What it does: holds a robot's display forward against a soft gasket, without screws. It slides up behind the display from the open bottom of the housing; the base, fitted later, carries it.

Datum: top of the base, middle of the width.
- Display: 74 x 50, 4 thick, lower edge 30.5 up. The gasket lets it sit up to 1 mm too far back until pressed.
- Rails behind: 3 mm behind the display's final back face, covering everything beyond 33 from the middle.
- Side guides 75 apart; ceiling 81 up.
- Two screw bosses in front, low down, leave 44.8 free between them.
- Connectors and a ribbon on the display's back lie within 28 of the middle, from 43 up, and must stay free.
- The base supports it only beyond 30.8 from the middle.

Load: the gasket's push and the display's weight. Indoors, 30 a year.

The supports lie at the sides and the connectors in the middle, which leads to an H: two uprights 8 mm wide, joined by an 8 mm bar across the display's lower edge. The space between the uprights is 58.6 mm, clear of the connectors.

It is 3 mm thick to fill the gap between display and rails, and 74.6 wide for 0.2 mm of play at each guide. At 79.5 high it reaches almost to the display's top edge and stops 1.5 mm short of the ceiling.

The top 6 mm of each upright is cut to a wedge 1.4 mm deep. It starts behind a display that sits 1 mm too far back and presses it forward as the part rises. A ledge 39.6 wide carries the display's lower edge and passes between the bosses.

It is printed solid in PLA, lying on its back, so the prongs bend along the layers and not across them.

CAD program (CadQuery, mm):

```python
"""Display retainer. An H that slides up behind the display and presses it into the gasket, whose push holds it until the base carries it. z = 0 on the rails, y = 0 on the base."""

import cadquery as cq

SEAM = 19
WINDOW_Z = 74.5
PLAY, BOARD_PLAY, LEAD_IN = 0.2, 0.5, 0.5  # a side round printed pieces, a side round boards and lens, chamfer at a mouth
FRAME_R = 4
CASE_FRONT_X = 25
BOSS_W = 5.2
GASKET_SQUEEZE = 1
LCD_W = 74
LCD_H = 50
RETAINER_T, RETAINER_BAR, RETAINER_LEDGE, RETAINER_WEDGE = 3, 8, 3, 6
GUIDE_X = LCD_W / 2 + BOARD_PLAY

wide, high, shelf = 2 * (GUIDE_X - PLAY), WINDOW_Z + LCD_H / 2 - 1 - SEAM, WINDOW_Z - LCD_H / 2 - SEAM
retainer = (
    cq.Workplane("YZ")
    .polyline([
        (0, 0),
        (high, 0),
        (high, RETAINER_T - GASKET_SQUEEZE - 2 * PLAY),  # wedge that squeezes the gasket
        (high - RETAINER_WEDGE, RETAINER_T),
        (0, RETAINER_T),
    ])
    .close()
    .extrude(wide / 2, both=True)
    .edges("|Z and >Y")
    .chamfer(2 * LEAD_IN)
)
openings = (
    cq.Workplane("XY")
    .pushPoints([(0, shelf + RETAINER_BAR / 2 + high / 2), (0, shelf - RETAINER_BAR / 2 - high / 2)])
    .rect(wide - 2 * RETAINER_BAR, high)
    .extrude(RETAINER_T)
    .edges("|Z")
    .fillet(FRAME_R)
)
ledge = (  # ledge under the display, which passes between the shell's front bosses
    cq.Workplane("XY")
    .box(2 * (CASE_FRONT_X - BOSS_W), RETAINER_T, RETAINER_LEDGE, centered=(True, False, False))
    .translate((0, shelf - RETAINER_T, RETAINER_T))
)

result = retainer.cut(openings).union(ledge)
```
